Schools want to count how far each wheel of a robot car has rolled. We need a target for a slotted optical pickup, turning with the wheel's shaft. The wheel is 65 mm across, and one count may be 25 mm of travel at most.

The shaft end is plastic, 5.4 mm round with flats 3.5 mm apart over its last 8.5 mm; the flats end in a shoulder, our datum. The gearbox face is 0.4 mm behind it. The pickup comes down through a window in a deck whose underside is 12.2 mm above the shaft's axis. Its gap is 5 mm wide, centred 6.6 mm out from the datum. The window is 19.5 mm long.

It goes on by hand or with a light press and must not wobble into the pickup. There is hardly any torque. 80,000 a year, indoors.

Ten slots give 204 / 10 = 20.4 mm of travel each, inside the 25 mm allowed. They are 1.5 mm wide, run out through the rim and start 7 mm from the axis. The disc is 26 mm across, so it rises 0.8 mm into the window and brings the slots within the pickup's reach.

A flat disc alone would tilt on the shaft. This one has a hub 6 mm long that stops on the shoulder; the disc, 2 mm thick, then lies 6 to 8 mm out and clears both sides of the gap by about 1 mm or more.

Hub and disc in one piece mean moulding, in black ABS, which blocks the light. The socket slides on freely and its flats do the driving. In the last 2 mm, four crush ribs on a 5.32 mm circle bite into the round sides of the 5.4 mm shaft. They centre the disc and hold it with a light press.

The model, in CadQuery:

```python
"""Encoder disc. Ten slots, open at the rim. Its hub keeps it square on the TT shaft, and stops on the shoulder of the flats."""

from math import radians, sqrt, tan
import cadquery as cq

DRAFT, PIN_DRAFT = 1, 0.6       # of walls; of core pins and ribs
LEAN, PIN_LEAN = tan(radians(DRAFT)), tan(radians(PIN_DRAFT))
LEAD_IN = 0.3
ROOT_R = 0.4                    # inside corners of the mouldings
GRIP, GRIP_RIB_W, GRIP_RIB_ANGLE = 0.04, 0.3, 28        # crush ribs stand this far into each side of the TT shaft
SNUG = 0.05
DISC_D, DISC_T, DISC_SLOTS, DISC_SLOT_W, DISC_ROOT_D = 26, 2, 10, 1.5, 14
DISC_HUB_D, DISC_HUB_L, DISC_GRIP_L = 8.4, 6, 2         # its hub, and the length of its crush ribs (30 N to press on)
SHAFT_D = 5.4
SHAFT_FLATS = 3.5


def flatted(d, flats):
    """A circle with two flats, which face along y."""
    r, y = d / 2, flats / 2
    x = sqrt(r**2 - y**2)
    return (
        cq.Workplane("XY")
        .moveTo(x, -y)
        .threePointArc((r, 0), (x, y))
        .lineTo(-x, y)
        .threePointArc((-r, 0), (-x, -y))
        .close()
    )


def shaft_socket(depth, grip):
    """The room for the TT shaft, from its mouth at z = 0. The shaft slides in freely and its flats carry the torque;
    four narrow crush ribs at the far end centre it on its round sides, and hold it with a hand's force."""
    d, flats, crest = SHAFT_D + SNUG, SHAFT_FLATS + SNUG, SHAFT_D / 2 - GRIP
    bar = cq.Workplane("XY").rect(2 * d, GRIP_RIB_W).extrude(depth)
    bars = bar.rotate((0, 0, 0), (0, 0, 1), GRIP_RIB_ANGLE).union(bar.rotate((0, 0, 0), (0, 0, 1), -GRIP_RIB_ANGLE))
    ribs = turned(
        (crest, depth), (crest, depth - grip + 2 * LEAD_IN), (d / 2 + SNUG, depth - grip), (d / 2 + SNUG, depth)
    ).intersect(bars)
    return (
        flatted(d, flats)
        .extrude(depth)
        .union(flatted(d + 2 * LEAD_IN, flats + 2 * LEAD_IN).extrude(2 * LEAD_IN, taper=45))
        .cut(ribs)
    )


def turned(*points):
    """A half section (radius, z), revolved about z."""
    return cq.Workplane("XZ").polyline(points).close().revolve(360, (0, 0), (0, 1))


hub = turned((0, 0), (DISC_HUB_D / 2 - DISC_HUB_L * LEAN, 0), (DISC_HUB_D / 2, DISC_HUB_L), (0, DISC_HUB_L))

disc = (
    cq.Workplane("XY", origin=(0, 0, DISC_HUB_L))
    .circle(DISC_D / 2)
    .extrude(DISC_T)
    .polarArray(DISC_ROOT_D / 2 + DISC_D / 4, 0, 360, DISC_SLOTS)
    .rect(DISC_D / 2, DISC_SLOT_W)
    .cutBlind(DISC_T)
    .union(hub)
)
# the root of the hub: the second smallest circle, after the hub's free end
disc = disc.edges("%CIRCLE").edges(cq.selectors.RadiusNthSelector(1)).fillet(ROOT_R)
disc = disc.cut(shaft_socket(DISC_HUB_L + DISC_T, DISC_GRIP_L))
# the socket has draft as far as its crush ribs
opening = SNUG + 2 * DISC_HUB_L * PIN_LEAN
disc = disc.cut(flatted(SHAFT_D + opening, SHAFT_FLATS + opening).extrude(DISC_HUB_L, taper=PIN_DRAFT))

result = disc
```
